- Outer body of a microscope camera adapter: it joins the lens barrel, the microscope's tube and the camera bracket.
- Heights are measured down from the shoulder of the lens barrel, which rests on this part's top. The shoulder is 38.5 mm across.
- Lens barrel: 33.94 mm diameter, reaching down 35 mm. The microscope tube's rim must rest on its end, not on this part.
- Microscope tube: 33 to 35.9 mm outside, coming up from below to 35 mm.
- Front: an M3 clamping screw at 42.5 mm presses on the tube with 250 N; an M3 cone-point screw at 32 mm locks the barrel.
- Back: the bracket's hollow saddle, radius 22 mm, is held by M3 screws at 6 and 22 mm whose tips end 17.5 mm from the axis.
- The bracket carries a 4 N camera, whose weight acts 20 mm to the side of the barrel's axis.
- Wiped with ethanol; 400 a year.

Everything here is round except four cross holes, so I turn it from 6061-T6, then drill, tap and black anodise it. The saddle fixes the outside at 44 mm.

The bore is 34 mm, 0.06 mm over the barrel. That leaves a 5 mm wall, in which the bracket's screws engage 4.5 mm without reaching the barrel. Below, a 36 mm socket takes the largest tube. It is 12 mm deep in a sleeve 46.5 mm long, so its step lies 0.5 mm above the tube's rim and the tube lands on the barrel.

The wall round the socket is 4 mm, which gives the clamping screw eight turns of 0.5 mm pitch. The sleeve ends 4 mm below that screw's centre. Chamfers of 0.5 mm lead the tube in below and the barrel in above; the outer edges have 0.8 mm.

CAD program (CadQuery, mm):

```python
"""Sleeve.

The solid stands on z = 0, its lower end, 46.5 mm below the barrel's shoulder; z runs up and the front faces -Y.
The heights named _Z and _ZS start 13 mm lower: each is 59.5 less the depth below the shoulder.
"""

import cadquery as cq

LEAD = 0.5  # lead-in chamfers
M3 = 3
SLEEVE_Z, SLEEVE_H, SLEEVE_D = 13, 46.5, 44
SLEEVE_CHAMFER = 0.8
SOCKET_D = 36
SOCKET_DEPTH, SLEEVE_BORE = 12, 34
THUMB_Z, SET_Z, BOLT_ZS = 17, 27.5, (37.5, 53.5)

sleeve = (
    cq.Workplane("XY")
    .circle(SLEEVE_D / 2)
    .extrude(SLEEVE_H)
    .faces("<Z or >Z")
    .edges()
    .chamfer(SLEEVE_CHAMFER)
    .faces("<Z")
    .workplane(origin=(0, 0, 0))
    .cboreHole(SLEEVE_BORE, SOCKET_D, SOCKET_DEPTH)
)
for end in ("<Z", ">Z"):
    sleeve = sleeve.faces(end).edges(cq.selectors.RadiusNthSelector(0)).chamfer(LEAD)

for way, heights in ((1, (THUMB_Z, SET_Z)), (-1, BOLT_ZS)):
    holes = (
        cq.Workplane("XZ")
        .pushPoints([(0, z - SLEEVE_Z) for z in heights])
        .circle(M3 / 2)
        .extrude(way * SLEEVE_D)
    )
    sleeve = sleeve.cut(holes)

result = sleeve
```
